In the nose of an electric spreading drone, one conductor takes the return current of four motors to the battery connector.

Datum: the aircraft's centre line, on the level line where the motor leads end; x to the left, y aft.
- Four lead lugs with M5 eyes at x = ±80 and ±100, fitted from below. One small lug for the electronics at x = -64.
- The connector's pole ends in a flat face, 16 mm across, at x = -16, y = 59. It stands on the conductor's top and takes an M8 screw from below.
- The plus conductor runs 7 mm above, and its branch to the connector begins at x = 4.
- Insulating holders at x = ±48 can be cut to suit.
- 66.6 V; 200 A in hover and 600 A for short peaks, shared equally by left and right.
- Fertiliser dust and damp may get in. 200 a year.

All the current passes the branch to the pole, and half of it goes to each side, so the two get different widths from one 5 mm copper sheet. The branch is 24 mm wide: 120 mm², or 5 A/mm² at the 600 A peak. The cross bar is 16 mm wide: 80 mm², with 300 A at most. At an M5 hole 55 mm² is left, which is 5.5 A/mm² for a short peak and under 2 in hover.

A flat T-shaped piece reaches every terminal, so laser cutting does it without a bend. The M5 threads are tapped straight through the copper, which saves nuts that nobody could hold in the nose. The pole gets a plain 8.4 mm hole.

The bar is coated with epoxy powder except on its contact faces, because the plus conductor is only 7 mm away. Lugs and screws are sealed with silicone once tight. The branch ends at x = -4, 8 mm short of the plus branch in plan.

The part in CadQuery (millimetres):

```python
"""Minus busbar."""

import cadquery as cq

DOCK_Y = -257
DOCK_POLE = 16
BUS_Y = -316
BUS_W = 16
BUS_T = 5
BUS_HALF = 112
BUS_LUGS = (80, 100)
BUS_TAP = 64

threads = [(lug, 0) for lug in (*BUS_LUGS, *[-lug for lug in BUS_LUGS], -BUS_TAP)]
x, y = -DOCK_POLE, DOCK_Y - BUS_Y

bar = (
    cq.Workplane("XY")
    .polyline([
        (-BUS_HALF, -BUS_W / 2),
        (BUS_HALF, -BUS_W / 2),
        (BUS_HALF, BUS_W / 2),
        (x + 12, BUS_W / 2),
        (x + 12, y + 9),
        (x - 12, y + 9),
        (x - 12, BUS_W / 2),
        (-BUS_HALF, BUS_W / 2),
    ])
    .close()
    .extrude(BUS_T)
)
bar = bar.edges("|Z").edges("not >Y").fillet(3)
bar = bar.edges("|Z").edges(">Y").fillet(8)

bar = (
    bar.faces(">Z").workplane(origin=(0, 0, BUS_T))
    .pushPoints(threads).hole(5)
    .faces(">Z").workplane(origin=(0, 0, BUS_T))
    .pushPoints([(x, y)]).hole(8.4)
)

result = bar
```
